A heavy furnace lid hangs on a round post that lifts it and lets it swing. This plate keeps the lid from swinging until it is high enough, and holds it up if it is lowered while aside.

From the post's axis:
- Post: 120 mm thick, guided by bushes elsewhere; it must not rub here.
- A key on the post's back, 28 mm wide, reaches out to 77 mm. It slides up through the plate and comes out above. Its lower end narrows to 24 mm.
- The lid's centre is 1200 mm out and must come down within 5 mm of its place.
- Loads: 8.3 kN down on the key's end; 1100 N m of twist through its flanks.
- The plate is welded between two upright cheeks, 240 mm apart inside. They begin 120 mm behind the axis; the furnace is 200 mm in front.
- Two swing stops are welded on top.
- 25 a year.

I use a 19 mm plate of mild steel, 320 × 240 mm, which fills the space between the cheeks and gives the stops a flat seat. The laser cuts bore and slot in one go, so they stay true to each other.

The bore is 124 mm, about 2 mm clear of the post all round. The key therefore stands on the plate from 62 to 77 mm radius. On 15 × 24 mm the lid's weight presses with 23 MPa.

The slot is 28.4 mm wide and runs out at the back edge. Its 0.2 mm on each side, some 70 mm from the axis, lets the lid's centre stray by about 3.5 mm, inside the 5 mm allowed. With the key right through the plate, full twist puts 16 kN on 15 × 19 mm of flank, or 55 MPa, and pushes it straight toward the welded cheek.

CAD program (FreeCAD, mm):

```python
"""Gate plate. The guide key runs in its slot, and comes out over it near the top of the lift; a lid that is lowered while swung aside stands on it."""

import FreeCAD as App
import Part
from FreeCAD import Vector

T19 = 19.05
SHELL_D = 2000
SHELL_R = SHELL_D / 2
POST_X = -1200
CHEEK_Y = 120
CHEEK_X = -1320
GUIDE_KEY_W = 28
GATE_BORE = 124
GATE_PLAY = 0.4
Z = Vector(0, 0, 1)


def plate(outline, thickness, *holes):
    """A flat piece on z = 0; holes are (diameter, places)."""
    points = [Vector(x, y, 0) for x, y in outline]
    part = Part.Face(Part.makePolygon(points + points[:1])).extrude(Z * thickness)
    for d, places in holes:
        for x, y in places:
            part = part.cut(Part.makeCylinder(d / 2, thickness, Vector(x, y, 0)))
    return part


def oblong(x0, x1, y0, y1):
    return [(x0, y0), (x1, y0), (x1, y1), (x0, y1)]


SHELF_PLAN = oblong(CHEEK_X - POST_X, -SHELL_R - POST_X, -CHEEK_Y, CHEEK_Y)

part = plate(SHELF_PLAN, T19, (GATE_BORE, [(0, 0)]))
slot_w = GUIDE_KEY_W + GATE_PLAY
slot = Part.makeBox(POST_X - CHEEK_X, slot_w, T19, Vector(CHEEK_X - POST_X, -slot_w / 2, 0))

result = part.cut(slot)
Part.show(result)
```
